A hollow drive shaft in a robot's forearm ends short of both its belt and its rear bearing. The pulley has to bridge the gap. Datum: the shaft's shoulder, positive rearward.

- Shaft end: 26.98 mm diameter from 0 to 20 mm, shoulder 28 mm, with a flat at 8 mm, 13 mm from the axis.
- Belt: HTD 3M, 9 mm wide, 312 mm long, centred at 43 mm; flanged 48-tooth motor pulley, 75 mm away.
- Bearing: 35 × 47 × 7 mm, at 52 to 59 mm. Its outer ring slides in a plate that begins at 52 mm; its inner ring must sit tight.
- A coupling, 24 mm across, turns at another speed inside, from 22 mm on.
- Torque 2 N m at peak, belt pull about 100 N, 4,600 rpm.
- Dry, closed housing. Must come off for service.
- 250 pieces a year.

One turned sleeve does three jobs: it grips the shaft, carries the belt, and forms the journal for the bearing. With the bearing just behind the belt, the pull does not hang on the short shaft end.

The bore is 27 mm from end to end. It fits the shaft and leaves the coupling 1.5 mm all round. Belt length and centre distance call for 60 teeth, 56.5 mm across the tips. The toothed rim is 11 mm wide and has no flanges, as the motor pulley guides the belt. It ends 3.5 mm before the bearing plate.

The bearing seat is 35.005 mm, a light press, against a 38 mm shoulder, and has 4 mm of wall over the bore. The hub is 40 mm across. One M5 set screw on the shaft's flat carries 2 / 0.013 = 154 N and lets the pulley come off. Aluminium keeps the fast rim light.

The model, in build123d:

```python
"""Axis 5 pulley."""

import math
from types import SimpleNamespace as Sizes
from build123d import *

PRESS = 0.012
LEAD_IN = 0.5
LIGHT_PRESS = 0.005
PITCH = {3: 0.5, 4: 0.7, 5: 0.8, 6: 1, 8: 1.25, 10: 1.5, 12: 1.75}
BEARINGS = {"686": (6, 13, 5), "688": (8, 16, 5), "688A": (8, 16, 4), "698": (8, 19, 6), "6801": (12, 21, 5), "63801": (12, 21, 7), "6807": (35, 47, 7), "6905": (25, 42, 9),
            "71904": (20, 37, 9), "K08008": (80, 96, 8)}  # 71904 has angular contact, K08008 four-point contact; all that border on dry rooms have two contact seals
BELT_PITCH = 3
BELT_LINE = 0.38
GROOVE = (2, 1.2)
BELT_5 = Sizes(name="toothed belt HTD 312-3M-9", motor=48, driven=60, width=9, x=69, distance=75)  # the outer shaft then runs at 4600 rpm at most, and would whirl at 6300
MOTOR_PLATE_X = 78
SHAFT_END_X = 46
PULLEY_5_BORE = 27


def polar(radius, angle, u=0, v=0):
    return u + radius * math.cos(math.radians(angle)), v + radius * math.sin(math.radians(angle))


def around(d, angles):
    """Points on a bolt circle: at the angles given, or so many evenly spaced."""
    return [polar(d / 2, a) for a in ([360 * k / angles for k in range(angles)] if isinstance(angles, int) else angles)]


def band(circles):
    """The outline that wraps circles (u, v, radius) anticlockwise; a negative radius rounds an inside corner."""
    pairs = list(zip(circles, [*circles[1:], circles[0]]))
    normals = [math.degrees(math.atan2(b[1] - a[1], b[0] - a[0]) - math.acos((a[2] - b[2]) / math.dist(a[:2], b[:2]))) for a, b in pairs]
    edges = []
    for k, ((u, v, r), b) in enumerate(pairs):
        start, end = normals[k - 1], normals[k]
        turn = (end - start) % 360 if r > 0 else -((start - end) % 360)
        edges.append(Edge.make_three_point_arc(*(polar(r, start + turn * f, u, v) for f in (0, 0.5, 1))))
        edges.append(Edge.make_line(polar(r, end, u, v), polar(b[2], end, *b[:2])))
    return Wire(edges)


def patch(circles, on=Plane.XY):
    return on * Face(band(circles))


def polygon(points, on=Plane.XY):
    return on * Face(Wire.make_polygon(points))


def level(z):
    return Plane.XY.offset(z)


def broken(points):
    """The corners of a half section (radius, z); a third number chamfers that corner."""
    out = []
    for a, b, c in zip([points[-1], *points], points, [*points[1:], points[0]]):
        out += [tuple(p + (q - p) * b[2] / math.dist(b[:2], n[:2]) for p, q in zip(b[:2], n[:2])) for n in (a, c)] if len(b) > 2 else [b]
    return out


def half_section(points):
    return polygon(broken(points), Plane.XZ)


def spun(points, at=Location()):
    """A half section turned about the Z axis of a place."""
    return at * Solid.revolve(half_section(points), 360, Axis.Z)


def rod(d, start, end, at=Location()):
    return at * Solid.make_cylinder(d / 2, abs(end - start), level(min(start, end)))


def cut(*solids):
    add(list(solids), mode=Mode.SUBTRACT, clean=False)


def along(axis, at=(0, 0, 0), x=None):
    """A place whose Z lies along axis."""
    return Location(Plane(at, x_dir=x or ((0, 1, 0) if abs(axis[0]) > 0.9 else (1, 0, 0)), z_dir=axis))


def holes(points, into, d, depth, kind="drill", through=True, counterbore=None, countersink=None, above=0, pitch=None):
    """Like holes that start at points and run along into; above is the height of the metal that a counterbore clears over them, and pitch that of a fine thread."""
    return Sizes(points=points, into=into, d=d, depth=depth, kind=kind, through=through, counterbore=counterbore, countersink=countersink, above=above, pitch=pitch or PITCH.get(d))


def tapped(points, into, size, depth, through=False):
    return holes(points, into, size, depth, "tap", through)


def pilot_hole(h):
    """Diameter and full depth of the drill that goes first."""
    if h.kind in ("drill", "spot face"):
        return h.d, h.depth
    d, more = (round(h.d - h.pitch + 0.01, 1), 2 * h.pitch) if h.kind == "tap" else (round(h.d - 0.2, 1), 1)
    return d, h.depth + (0 if h.through else more)


def drill(groups):
    """Cuts the holes from the piece that is being built."""
    tools = []
    for h in groups:
        d, depth = pilot_hole(h)
        mouth = [(h.d / 2, 0)]
        if h.counterbore:
            mouth = [(h.counterbore[0] / 2, -h.above), (h.counterbore[0] / 2, h.counterbore[1]), (h.d / 2, h.counterbore[1])]
        if h.countersink:
            mouth = [(h.countersink / 2, 0), (h.d / 2, (h.countersink - h.d) / 2)]
        tip = [(0, h.depth)] if h.through else [*([(d / 2, h.depth), (d / 2, depth)] if depth > h.depth else []), (0, depth + d / 2 / math.tan(math.radians(70)))]
        tool = spun([(0, mouth[0][1]), *mouth, (h.d / 2, h.depth), *tip])
        tools += [along(h.into, p) * tool for p in h.points]
    cut(*tools)


def mill(pockets):
    """Cuts the pockets from the piece that is being built."""
    tools = []
    for p in pockets:
        if isinstance(p.outline, list):
            tool = Solid.extrude(patch(p.outline), (0, 0, p.high))
            tools.append(p.at * (tool - rod(p.island, -1, p.high + 1) if p.island else tool))
        else:
            r, hub = p.outline / 2, p.island / 2
            wall = [(r, p.lead - LEAD_IN), (r + LEAD_IN, p.lead), (r + LEAD_IN, p.high)] if p.lead and not hub else [(r, p.high)]
            boss = [(hub - LEAD_IN, p.high), (hub - LEAD_IN, p.lead), (hub, p.lead - LEAD_IN)] if p.lead and hub else [(hub, p.high)]
            tools.append(spun([(hub, 0), (r, 0), *wall, *boss], p.at))
    cut(*tools)


def make_turned(section, cross_holes=(), flats=()):
    """A turned piece, its flats and its holes."""
    with BuildPart() as piece:
        revolve(half_section(section), Axis.Z)
        if flats:
            mill(flats)
        if cross_holes:
            drill(cross_holes)
    return piece.part


def pulley_radius(teeth):
    return teeth * BELT_PITCH / math.pi / 2 - BELT_LINE


def groove_points(teeth):
    return around(2 * (pulley_radius(teeth) - GROOVE[1]) + GROOVE[0], teeth)


def make_pulley(section, teeth, start, end, cross_holes=(), flats=()):
    with BuildPart() as pulley:
        add(make_turned(section, cross_holes, flats))
        cut(*(rod(GROOVE[0], start, end, Pos(u, v)) for u, v in groove_points(teeth)))
    return pulley.part


def radial_screws(radius, bore, z, size=4):
    """Two set-screw holes at a right angle."""
    return [tapped([(*polar(radius, a), z)], (*(-round(c) for c in polar(1, a)), 0), size, radius - bore + 0.6, True) for a in (0, 90)]


PULLEY_5_X = SHAFT_END_X - 20
PULLEY_5_HUB = 40
PULLEY_WIDTH = 11
PULLEY_5_TEETH = (BELT_5.x - PULLEY_5_X - PULLEY_WIDTH / 2, BELT_5.x - PULLEY_5_X + PULLEY_WIDTH / 2)


def pulley_5_section():
    (start, end), tip, hub, shoulder = PULLEY_5_TEETH, pulley_radius(BELT_5.driven), PULLEY_5_HUB / 2, MOTOR_PLATE_X - PULLEY_5_X
    seat, width = journal("6807", LIGHT_PRESS), BEARINGS["6807"][2]
    return [(PULLEY_5_BORE / 2, 0, LEAD_IN), (hub, 0, 0.5), (hub, start), (tip, start), (tip, end), (19, end), (19, shoulder), (seat, shoulder), (seat, shoulder + width, LEAD_IN), (PULLEY_5_BORE / 2, shoulder + width, 0.5)]


def pulley_5_holes():
    return radial_screws(PULLEY_5_HUB / 2, PULLEY_5_BORE / 2, 8, 5)[1:]


def journal(number, over=PRESS):
    """The radius of a seat in a bearing: m5, unless its oversize is given."""
    return (BEARINGS[number][0] + over) / 2


result = make_pulley(pulley_5_section(), BELT_5.driven, *PULLEY_5_TEETH, pulley_5_holes())
```
